A trolley coupler swings and slides on the upright 20 mm king pin of a tug, and this piece is its bearing housing; 120 a year, working in rain and grit. Heights are from the top of the lower jaw that holds the pin: the upper jaw's underside is at 248 mm, the coupler's drawbar, a 60 × 80 × 5 mm box section, lies from 41.5 to 121.5 mm at rest, and the coupler must be able to drop 35 mm and rise 70 mm from there. Two flanged, PTFE-lined bushes (20 × 23 mm, 20 mm long under a 1.5 mm flange) carry it, under a pull of 2,800 N at 70 mm and a castor that lifts the coupler up to 251 mm behind the pin.

Sliding is the hard part, because the castor pushes up well behind the pin and tries to jam the bushes. With their middles a distance L apart, they jam when friction exceeds L / (2 × 251). I therefore make the sleeve as long as the jaws allow: 248 less 105 mm of travel and two 1.5 mm flanges gives 140 mm. L is then 120 mm and the limit 0.24, well above the 0.1 or so of a PTFE lining.

The lower bush takes most of the pull, about 2.25 kN. Over 20 × 20 mm that is 5.6 MPa, or 6.1 MPa over the 18.3 mm of its length that the seat backs.

The sleeve is sawn from thick-walled S235 tube, 35 mm outside. It passes right through the drawbar, 5 mm out below and 55 mm above, and is welded at both walls. Its 6 mm wall stands the welding, after which the 23 mm seats are reamed in line, with lead-ins of 1.7 mm × 45° for pressing the bushes. Flanged bushes need them that large: with 0.5 mm, 1.2 mm less, the fillet under the flange meets the seat's edge and holds the flange off the sleeve's end. The 30 mm flange still has a land 1.8 mm wide to sit on.

The model, in CadQuery:

```python
"""King sleeve. z = 0 is its lower end, 36.5 mm above the lower jaw's top at rest; KING_SLEEVE_Z counts from the floor."""

import cadquery as cq

KING_BUSH = (23, 21.5, 30, 1.5)
KING_SLEEVE_D = 35
KING_SLEEVE_Z = (101, 241)

KING_SLEEVE_L, BUSH_LEAD = KING_SLEEVE_Z[1] - KING_SLEEVE_Z[0], 1.7  # the lead-in clears the fillet under the bush's flange

result = (
    cq.Workplane("XY")
    .circle(KING_SLEEVE_D / 2)
    .circle(KING_BUSH[0] / 2)
    .extrude(KING_SLEEVE_L)
    .edges("%CIRCLE")
    .edges(cq.selectors.RadiusNthSelector(0))
    .chamfer(BUSH_LEAD)
)
```
